- Job: outer cheek of the left lower-link pocket on a tractor transport box. It carries the outer end of the hitch pin and ties the pocket together.
- Datum: outer end of the frame's cross tube. x runs inward from the tube's end face, y rearward from its front face, z up from its underside.
- Cross tube: 50 × 50 mm, ending at x = 0.
- Arm: 15 mm plate, outer face at x = 0, running rearward from y = 50, 60 high from z = 0.
- Inner cheek: upright plate from x = 48 to 58, y = 0 to 45, top at z = 230. Its top needs holding.
- Hitch pin: 21.9 mm, along x at y = 22.5, z = 140. A link ball 35 wide swings between the cheeks.
- Load: 2.5 kN on the pin, rearward and up; double over bumps.
- Outdoors, muddy. 1,000 a year.

The pin needs an outer cheek and the inner cheek needs its top held, so one bent strap does both. It is laser cut from 6 mm S355 and bent once. The inside radius of 14 mm is over twice the thickness, which this steel wants.

The upright leg is 80 mm wide. That covers the tube's 50 mm end and the first 30 mm of the arm, so both can be welded to it. The top leg rises inward at 15 degrees over the inner cheek and narrows to that plate's 45 mm.

The pin hole is 22.5 mm, 0.6 over the pin. It is drilled through both cheeks after welding, because heat would pull separately cut holes out of line. Even if this cheek took the whole 5 kN of a bump, the bearing pressure would be 5,000 / (21.9 × 6) = 38 MPa.

The part in CadQuery (millimetres):

```python
"""Left pocket strap. The axes run as in the brief, but x = 0 is the strap's outer face, 6 mm outside the tube's end face."""

from math import cos, radians, sin, tan
import cadquery as cq

LIGHT = 6
STRAP_R = 14
BASE_Z = 20  # height of the tube's underside, z = 0 here, above the ground; LOWER_Z is the pin's height above the ground
FRAME_X = 252
BAR_W = 45  # width of the inner cheek
POCKET_X, STRAP_W, STRAP_H, STRAP_SLOPE, STRAP_TAPER = 188, 80, 222, 15, 36
LOWER_Z = 160
LOWER_HOLE = 22.5


def make_left_strap():
    slope = radians(STRAP_SLOPE)
    reach = FRAME_X - POCKET_X
    end = (reach, STRAP_H + reach * tan(slope))
    inner_z = STRAP_H - LIGHT * tan(radians(90 - STRAP_SLOPE) / 2)

    strap = (
        cq.Workplane("XZ")
        .polyline([
            (0, 0),
            (0, STRAP_H),
            end,
            (end[0] + LIGHT * sin(slope), end[1] - LIGHT * cos(slope)),
            (LIGHT, inner_z),
            (LIGHT, 0),
        ])
        .close()
        .extrude(-STRAP_W)
        .edges(cq.selectors.NearestToPointSelector((0, STRAP_W / 2, STRAP_H)))
        .fillet(STRAP_R + LIGHT)
        .edges(cq.selectors.NearestToPointSelector((LIGHT, STRAP_W / 2, inner_z)))
        .fillet(STRAP_R)
    )

    # the top leg narrows to the inner cheek
    top = cq.Plane(
        origin=(end[0], 0, end[1]),
        xDir=(cos(slope), 0, sin(slope)),
        normal=(-sin(slope), 0, cos(slope)),
    )
    taper = (
        cq.Workplane(top)
        .polyline([(0, BAR_W), (-STRAP_TAPER, STRAP_W), (0, STRAP_W)])
        .close()
        .extrude(-LIGHT)
    )

    hole = (
        cq.Workplane("YZ")
        .center(BAR_W / 2, LOWER_Z - BASE_Z)
        .circle(LOWER_HOLE / 2)
        .extrude(LIGHT)
    )
    return strap.cut(taper).cut(hole)


result = make_left_strap()
```
